Join a ball-screw stage's table to its guides and nut; 150 yearly, dry room. Datum: guide blocks' tops (z 0), centre line (x), blocks' middle (y).

- Blocks: 32 wide, at (±55, ±41); M3 on 25 mm squares.
- Table: 180 square, centred at y 7, seated at z 12.3 beyond x ±82. M4 at x ±86, y 7±25 and 7±75; 3 mm dowels at y 7±65.
- Nut bracket: 20 along y, centred (12, 0), its ears drawn up to z 0 by M4 at (12±27.5, ±5.5); its middle, 39 wide, rises to z 9.5. Nut flange: 44 wide, y 10-21, to z 8.5.
- Screw: 12 mm, axis z -5.
- Fixed bearing block: 30 wide at x 12, reaching y -42.5.
- Fixed cover: above z 9.8; lips at x 79-81 to z 4.6.
- Base shoulders: falling 45° from (81, 0).
- Buffers: 12 in diameter, at x ±34, z 2.25, met at y ±77.5.
- Flag: M3 at (-12, 42±6), z -4.
- Glides: M4 at (±66, ±71).

Load: 981 N down; 1.9 kN along in a crash.

The table must be carried around a fixed cover, so the piece is a low bridge between two upright cheeks, milled from 6061 plate. Block seats, shoulder and bracket slot are cut in one holding, because they set the carriage's squareness.

The bridge is 8.5 mm thick and 155 mm long, from buffer to buffer. The cheeks run the table's full 180 mm. Grooves beside them give the cover's lips 1 mm of room below. Only 2.6 mm of metal is left there: 490 N x 8 mm over 155 x 2.6 mm gives 22 MPa, which is low for 6061.

A keel 4 mm deep lies between the blocks. Its right flank is the shoulder that sets the right pair in line. A 20.1 mm slot across it squares the nut's bracket but lets it slide to the screw's line, and the 45 mm window leaves the nut's flange 0.5 mm a side for that.

A 34 mm notch clears the bearing block. Skirts follow the base's shoulders at about 1 mm and hinder dust there.

CAD program (CadQuery, mm):

```python
"""Saddle. The solid's y counts from the table's middle: it is the brief's y less 7.

Places of blocks, notch, window, bracket, flag and glides are entered in the brief's y; MID_STROKE takes the 7 off.
"""

import cadquery as cq

PITCH = {2.5: 0.45, 3: 0.5, 4: 0.7, 5: 0.8, 6: 1, 12: 1.5}
CLEARANCE = {2.5: 2.9, 3: 3.4, 4: 4.5, 5: 5.5, 6: 6.6}
COUNTERBORE = {2.5: 5, 3: 6, 4: 8, 5: 10, 6: 11}
RUN_OUT = 2.5  # pitches drilled past a blind thread
LEAD_IN = 0.5
DOWEL_PRESS = 0.02
REAM_STOCK = 0.2
REAM_RUN_OUT = 0.8
WIDTH = 180
STROKE = 305
SWITCH_OVERRUN, STOPPING_WAY = 1, 10  # from the stroke's end to the limit switch, and from there to the buffers
BUFFER_L = 11
BUFFER_GIVE = 5
REACH = STROKE / 2 + SWITCH_OVERRUN + STOPPING_WAY
AXIS_X = 12
SIDES = (-1, 1)
RAIL_X = 55
RAIL_SEAT = 11
BLOCK_Y = 41
BLOCK_W = 32
BLOCK_H = 16
BLOCK_GRID = 25
BLOCKS = [(s * RAIL_X, t * BLOCK_Y) for s in SIDES for t in SIDES]
BLOCK_HOLES = [(s * BLOCK_GRID / 2, t * BLOCK_GRID / 2) for s in SIDES for t in SIDES]
BLOCK_SCREWS = [(x + u, y + v) for x, y in BLOCKS for u, v in BLOCK_HOLES]
BASE_L = 504
TABLE_L = 180
TABLE_SEAT = 39.3
GRID = 25
CHEEK_X, CHEEK_MID = 82, 86
CHEEK_TAP, CHEEK_DOWEL_DEPTH = 9, 6
TABLE_SCREWS = [(s * CHEEK_MID, j * GRID) for s in SIDES for j in (-3, -1, 1, 3)]
TABLE_DOWELS = [(s * CHEEK_MID, t * 65) for s in SIDES for t in SIDES]
M4_SINK, M3_SINK = 4.5, 4
SADDLE_H = RAIL_SEAT + BLOCK_H
SKIRT_DROP, SKIRT_LAND, SKIRT_CHAMFER = 6.5, 1, 0.7
SADDLE_T, NECK_X, NECK_RISE, LIP_GROOVE_X, LIP_GROOVE_FLOOR = 8.5, 71, 1, 78, 3.6  # from the saddle's underside
TABLE_CLEAR = 0.5
MID_STROKE = REACH + BUFFER_GIVE + TABLE_CLEAR - (BASE_L - TABLE_L) / 2
BRIDGE_L = BASE_L - 2 * (BUFFER_L + REACH)
KEEL_DEPTH, KEEL_RELIEF = 4, 0.5  # the keel's right flank is the blocks' reference shoulder, and its ends meet the buffers
KEEL_X = (BLOCK_W / 2 - RAIL_X + KEEL_RELIEF, RAIL_X - BLOCK_W / 2)
CHANNEL_W, CHANNEL_DEPTH, NOTCH_W, NOTCH_Y, WINDOW_Y, WINDOW_R = 16, 2.5, 34, -40, (-15, 26), 4.5
GLIDES = [(s * 66, t * 71) for s in SIDES for t in SIDES]
NUT_FLANGE_D = 44
WINDOW_W = NUT_FLANGE_D + 1  # the saddle's window leaves the nut's flange free to follow the screw's line
BRACKET_L = 20
BRACKET_SLOT = BRACKET_L + 0.1  # across the keel: it squares the bracket, which slides in it to the screw's line
BRACKET_SCREWS = [(s * 27.5, t * 5.5) for s in SIDES for t in SIDES]
FLAG_Y = 42
FLAG_SCREWS = [(-12, s * 6) for s in SIDES]
SADDLE_BLOCK_SCREWS = [(x, y - MID_STROKE) for x, y in BLOCK_SCREWS]
SADDLE_BRACKET_SCREWS = [(AXIS_X + x, y - MID_STROKE) for x, y in BRACKET_SCREWS]
SADDLE_FLAG_SCREWS = [(x, FLAG_Y + y - MID_STROKE) for x, y in FLAG_SCREWS]
SADDLE_GLIDES = [(x, y - MID_STROKE) for x, y in GLIDES]


def top(body, z, points):
    return body.copyWorkplane(cq.Workplane("XY", origin=(0, 0, z))).pushPoints(points)


def tapped(body, z, points, d, depth, blind=True):
    body = top(body, z, points).hole(d, depth)
    if blind:
        body = top(body, z, points).hole(d - PITCH[d], depth + RUN_OUT * PITCH[d])
    return body


def dowelled(body, z, points, d, depth):
    body = top(body, z, points).hole(d - DOWEL_PRESS, depth)
    return top(body, z, points).hole(d - REAM_STOCK, depth + REAM_RUN_OUT)


def counterbored(body, z, points, d, sink, depth):
    return top(body, z, points).cboreHole(CLEARANCE[d], COUNTERBORE[d], sink, depth)


def symmetric(half):
    """The corners of an outline, from those of its right half."""
    return half + [(-x, y) for x, y in reversed(half) if x]


def saddle_openings():
    """Name and sides of each opening through the saddle."""
    past, end = TABLE_L / 2 + MID_STROKE + 3 * WINDOW_R, BRIDGE_L / 2
    return {
        "Motor's end of the bridge": (-CHEEK_X, CHEEK_X, -past, -end),
        "Far end of the bridge": (-CHEEK_X, CHEEK_X, end, past),
        "Notch for the bearing block": (AXIS_X - NOTCH_W / 2, AXIS_X + NOTCH_W / 2, -TABLE_L / 2, NOTCH_Y),
        "Window for the nut": (AXIS_X - WINDOW_W / 2, AXIS_X + WINDOW_W / 2, *WINDOW_Y),
    }


cheek, skirt, c = TABLE_SEAT - SADDLE_H, WIDTH / 2 - SKIRT_LAND, SKIRT_CHAMFER
(x0, x1), keel, slot = KEEL_X, -KEEL_DEPTH, BRACKET_SLOT / 2

outline = symmetric([
    (NECK_X, 0), (NECK_X, NECK_RISE), (skirt - SKIRT_DROP - NECK_RISE, NECK_RISE), (skirt, -SKIRT_DROP),
    (WIDTH / 2 - c, -SKIRT_DROP), (WIDTH / 2, c - SKIRT_DROP), (WIDTH / 2, cheek), (CHEEK_X, cheek),
    (CHEEK_X, LIP_GROOVE_FLOOR), (LIP_GROOVE_X, LIP_GROOVE_FLOOR), (LIP_GROOVE_X, SADDLE_T),
])
# keel, with the channel along it
outline += [
    (x0, 0), (x0, keel),
    (AXIS_X - CHANNEL_W / 2, keel), (AXIS_X - CHANNEL_W / 2, CHANNEL_DEPTH),
    (AXIS_X + CHANNEL_W / 2, CHANNEL_DEPTH), (AXIS_X + CHANNEL_W / 2, keel),
    (x1 - LEAD_IN, keel), (x1, keel + LEAD_IN), (x1, 0),
]
saddle = cq.Workplane("XZ").polyline(outline).close().extrude(TABLE_L / 2, both=True)

# slot for the nut bracket
saddle = saddle.cut(
    cq.Workplane("YZ", origin=(0, -MID_STROKE, 0))
    .polyline(symmetric([(slot + LEAD_IN, keel), (slot, keel + LEAD_IN), (slot, 0)]))
    .close()
    .extrude(RAIL_X, both=True)
)

for left, right, front, back in saddle_openings().values():
    saddle = saddle.cut(
        cq.Workplane("XY")
        .box(right - left, back - front, 2 * SADDLE_T)
        .edges("|Z")
        .fillet(WINDOW_R)
        .translate(((left + right) / 2, (front + back) / 2 - MID_STROKE, 0))
    )

saddle = counterbored(saddle, SADDLE_T, SADDLE_BLOCK_SCREWS, 3, M3_SINK, SADDLE_T)
saddle = counterbored(saddle, SADDLE_T, SADDLE_BRACKET_SCREWS, 4, M4_SINK, SADDLE_T)
saddle = tapped(saddle, SADDLE_T, SADDLE_FLAG_SCREWS, 3, SADDLE_T + KEEL_DEPTH, blind=False)
saddle = tapped(saddle, SADDLE_T, SADDLE_GLIDES, 4, SADDLE_T, blind=False)
saddle = tapped(saddle, cheek, TABLE_SCREWS, 4, CHEEK_TAP)
saddle = dowelled(saddle, cheek, TABLE_DOWELS, 3, CHEEK_DOWEL_DEPTH)

result = saddle
```
